Protects the encoder on the back of a servo motor and carries the signal receptacle. Datum: the rear shield's face, plus to the rear.
- Shield: a 65.97 mm spigot, 5 mm high, with an O-ring; M4 threads on a 60 mm square.
- Inside: encoder parts up to 60 mm across near the shield and 50 mm further back, with plugs up to 33.2 mm. Five signal wires need room behind that for one fold.
- Receptacle: on top, centred at 34 mm; 32.5 mm square flange, M2.5 screws on 24.6 mm, rear barrel 22.2 mm across and 7 mm deep. It stands 17.3 mm over its seat, gasket included.
- Room: 56 mm long. Everything, receptacle included, stays within 65 mm of the motor's axis.
- It must stand knocks in a dropped parcel.
- IP65. 20,000 a year.

A deep cup with one flat side is easy to die cast, and A380 takes knocks better than a thin plastic cap would.

The cup is 72 mm across and 56 mm long. That leaves about 20 mm behind the plugs for the folded wires. Walls taper by 1° so that the casting leaves its die, and the end wall is 2.5 mm.

The mouth is bored to 66 mm for 6 mm of length, with a chamfer that leads it over the O-ring. A 74 mm square base, 5 mm thick, holds the four screws outside the seal.

The receptacle needs a flat seat on a round cup, so a pad 35 mm wide rises to 37.5 mm above the axis. With the receptacle on it, the top reaches 54.8 mm, inside the limit. The pad is milled flat and has a 23 mm hole for the barrel. It is thick enough for M2.5 threads 4 mm deep that don't break through.

CAD program (CadQuery, mm):

```python
"""Encoder cover."""

import math
import cadquery as cq

DRAFT = 1.5  # on die castings
STOCK = 0.5  # on cast faces that are machined
ROOT_R = 0.5
LEAD_IN = 0.5
PITCH = {2: 0.4, 2.5: 0.45, 3: 0.5, 4: 0.7, 5: 0.8, 6: 1}  # ISO coarse threads
CLEAR = {2.5: 2.9, 3: 3.4, 4: 4.5, 5: 5.5}
FLANGE_DRAFT = 1
BODY_END_AT = 99
SHIELD_T = 6
SHIELD_AT = BODY_END_AT - SHIELD_T
DOME_H = 14
COVER_BORE = 66
COVER_PITCH = 60
COVER_AT = SHIELD_AT + DOME_H
LENGTH = 163
COVER_L = LENGTH - COVER_AT
COVER_D, COVER_WALL, COVER_R, COVER_BASE, COVER_BASE_R, COVER_BASE_T, COVER_SEAT_L = 72, 2.5, 4, 74, 7, 5, 6
PAD_W, PAD_H, PAD_HOLE_D, PAD_TAP, SIGNAL_AT = 35, 37.5, 23, 4, 141  # the pad's tapped holes are blind
SIGNAL = dict(holes=24.6)  # shell 16S


def lean(height, angle=DRAFT):
    return height * math.tan(math.radians(angle))


def turned(points):
    """A round piece, from points (radius, z)."""
    return cq.Workplane("XZ").polyline(points).close().revolve(360, (0, 0, 0), (0, 1, 0))


def rounded(width, height, radius):
    return cq.Sketch().rect(width, height).vertices().fillet(radius)


def drill_depth(d, depth):
    return round(depth + 1.5 * PITCH[d] + 0.1, 1)


def tapped(d, depth, point=140):
    """A blind tapped hole that goes down from z = 0, with its countersink and its drill's point."""
    core, floor, mouth = (d - PITCH[d]) / 2, drill_depth(d, depth), d / 2 + 0.2
    return turned([(0, 0), (mouth, 0), (d / 2, -0.2), (d / 2, -depth), (core, -depth), (core, -floor), (0, -floor - lean(core, 90 - point / 2))])


def on_top(height, z, x=0):
    """A plane that looks up, with Y to the rear."""
    return cq.Plane(origin=(x, height, z), xDir=(-1, 0, 0), normal=(0, 1, 0))


COVER_SEAT = [(COVER_BORE / 2 + LEAD_IN, 0), (COVER_BORE / 2, 2 * LEAD_IN), (COVER_BORE / 2, COVER_SEAT_L), (COVER_BORE / 2 - 1, COVER_SEAT_L + 1)]


def bored(contour):
    """The stock between a contour and the axis."""
    return turned([*contour, (0, contour[-1][1]), (0, contour[0][1])])


def encoder_cover_casting():
    outer, inner, pad = COVER_D / 2, COVER_BORE / 2 - STOCK, PAD_H + STOCK + lean(COVER_L, FLANGE_DRAFT)
    base = (
        cq.Workplane("XY", origin=(0, 0, -STOCK))
        .placeSketch(rounded(COVER_BASE, COVER_BASE, COVER_BASE_R))
        .extrude(COVER_BASE_T + STOCK, taper=DRAFT)
    )
    body = turned([(0, 0), (outer, 0), (outer - lean(COVER_L, FLANGE_DRAFT), COVER_L), (0, COVER_L)]).edges(">Z").fillet(COVER_R)
    # the pad for the signal receptacle
    signal_pad = (
        cq.Workplane("XY", origin=(0, pad - PAD_W / 4, -STOCK))
        .placeSketch(rounded(PAD_W + 2 * lean(COVER_L, FLANGE_DRAFT), PAD_W / 2, 1.5))
        .extrude(COVER_L - COVER_R + STOCK, taper=FLANGE_DRAFT)
    )
    # the inside corners: along the pad's sides, and round the body's foot
    pad_sides = cq.selectors.BoxSelector((-19, 25, 0), (19, 37.2, COVER_L - COVER_R - 1))
    foot = cq.selectors.BoxSelector((-35, -20, COVER_BASE_T - 0.1), (35, 20, COVER_BASE_T + 0.1))
    core = (
        turned([(0, -STOCK), (inner, -STOCK), (inner - lean(COVER_L, FLANGE_DRAFT), COVER_L - COVER_WALL), (0, COVER_L - COVER_WALL)])
        .edges(">Z")
        .fillet(COVER_R - COVER_WALL)
    )
    return base.union(body).union(signal_pad).edges(pad_sides + foot).fillet(ROOT_R).cut(core)


# what is left once the base and the pad are faced
faced = (
    cq.Workplane("XY")
    .box(2 * COVER_BASE, 2 * COVER_BASE, COVER_L + 1, centered=(True, True, False))
    .translate((0, PAD_H - COVER_BASE, 0))
)
screw_holes = (
    cq.Workplane("XY")
    .rarray(COVER_PITCH, COVER_PITCH, 2, 2)
    .circle(CLEAR[4] / 2)
    .extrude(COVER_BASE_T + 1)
)
pad_top = on_top(PAD_H, SIGNAL_AT - COVER_AT)
pad_hole = cq.Workplane(pad_top).circle(PAD_HOLE_D / 2).extrude(-10)
pad_tap = tapped(2.5, PAD_TAP).val()
pad_taps = (
    cq.Workplane(pad_top)
    .rarray(SIGNAL["holes"], SIGNAL["holes"], 2, 2)
    .eachpoint(lambda loc: pad_tap.moved(loc), useLocalCoordinates=True)
)

cover = (
    encoder_cover_casting()
    .intersect(faced)
    .cut(bored(COVER_SEAT))
    .cut(screw_holes)
    .cut(pad_hole)
    .cut(pad_taps)
)

result = cover
```
